Each of a robot's three axes is driven by a gear on a gearbox shaft that runs along a hardened rack. The shaft is 25 mm thick and ends 35.5 mm from its 35 mm collar; it has an 8 x 7 x 32 key centred 18 mm from the collar and an M8 thread in its end. The rack is module 2 with a 20 degree pressure angle and 24 mm wide; its pitch line lies 28 mm from the shaft's axis, and its near side 15 to 17 mm from the collar. On one axis a fixed face lies 41 mm from the collar; it begins 23 mm from the shaft's axis, and nearer the axis 48.5 mm from the collar are free. The gear passes 145 N m at peak, reversing constantly. The gearbox comes closed, and its bearings take 6 kN. 360 gears a year.

A pitch radius of 28 at module 2 makes 28 teeth. They run from 14 to 40 mm from the collar, which covers at least 23 mm of the rack on every axis and stays 1 mm off the fixed face.

At peak the teeth carry 145 / 0.028 = 5.2 kN, or 5,200 / (23 x 2 x 0.35) = 323 MPa at the root. That calls for 42CrMo4, hobbed, with induction hardened teeth.

The bore is ground to 25.03 mm. It slides on by hand and is bonded, so no pressing force reaches the gearbox's bearings, and the joint reverses without play.

The shaft ends before the teeth do. A recess 37 mm wide and 4 deep therefore takes an end washer, which bears on the hub 0.5 mm beyond the shaft and clamps it against the collar. The 14 mm wide, 4.4 mm high head of its M8 button screw reaches 44.4 mm from the collar; it passes beside the fixed face and keeps 4.1 mm of the free depth there. The 48 mm hub leaves 8.2 mm over the keyway.

CAD program (CadQuery, mm):

```python
"""Pinion. z = 0 is the gearbox's flange face; the shaft points to -z, and its collar ends at z = -28."""

import math
import cadquery as cq

LEAD_IN = 0.5
KEY = 8
KEYWAY_TOP = 15.8
MODULE, BACKLASH, PRESSURE_ANGLE = 2, 0.1, 20
TOOTH = math.pi * MODULE
PINION_TEETH, PINION_HUB, SHOULDER, TEETH_FROM, TEETH_TO, PINION_RECESS = 28, 48, -28, -42, -68, 37
SHAFT = 25
BOND_PLAY = 0.03  # the pinion's F7 bore slides onto the gearbox's shaft by hand, which spares its bearings and seal
PINION_BORE = SHAFT + BOND_PLAY
WASHER_T = 4


def gear(teeth, z0, z1):
    """An involute spur gear, with a tooth on +x."""
    pitch_r, angle = teeth * MODULE / 2, math.radians(PRESSURE_ANGLE)
    base, root, tip = pitch_r * math.cos(angle), pitch_r - 1.25 * MODULE, pitch_r + MODULE

    def flank(r, tooth, side):
        roll = math.acos(min(base / r, 1))
        half = (TOOTH / 2 - BACKLASH) / (2 * pitch_r) + math.tan(angle) - angle - math.tan(roll) + roll
        turn = 2 * math.pi * tooth / teeth + side * half
        return r * math.cos(turn), r * math.sin(turn)

    section = cq.Workplane("XY", origin=(0, 0, z0)).moveTo(*flank(root, 0, -1))
    for k in range(teeth):
        section = (
            section.lineTo(*flank(base, k, -1))
            .threePointArc(flank(pitch_r, k, -1), flank(tip, k, -1))
            .threePointArc(flank(tip, k, 0), flank(tip, k, 1))
            .threePointArc(flank(pitch_r, k, 1), flank(base, k, 1))
            .lineTo(*flank(root, k, 1))
            .threePointArc(flank(root, k + 0.5, 0), flank(root, k + 1, -1))
        )
    return section.close().extrude(z1 - z0)


def keyed_bore(z0, z1, d=SHAFT):
    r = d / 2
    bore = (
        cq.Workplane("XZ")
        .polyline([(0, z0), (r + LEAD_IN, z0), (r, z0 + LEAD_IN), (r, z1 - LEAD_IN), (r + LEAD_IN, z1), (0, z1)])
        .close()
        .revolve(360, (0, 0), (0, 1))
    )
    keyway = (
        cq.Workplane("XY", origin=(0, 0, z0))
        .center(KEYWAY_TOP / 2, 0)
        .rect(KEYWAY_TOP, KEY)
        .extrude(z1 - z0)
    )
    return bore.union(keyway)


def make_pinion():
    # bonded on the keyed shaft, and clamped against its collar by a washer and an end screw
    hub = (
        cq.Workplane("XY", origin=(0, 0, TEETH_TO))
        .circle(PINION_HUB / 2)
        .extrude(SHOULDER - TEETH_TO)
        .faces(">Z")
        .edges()
        .chamfer(LEAD_IN)
    )
    recess = cq.Workplane("XY", origin=(0, 0, TEETH_TO)).circle(PINION_RECESS / 2).extrude(WASHER_T)
    return (
        gear(PINION_TEETH, TEETH_TO, TEETH_FROM)
        .union(hub)
        .cut(recess)
        .cut(keyed_bore(TEETH_TO + WASHER_T, SHOULDER, PINION_BORE))
    )


result = make_pinion()
```
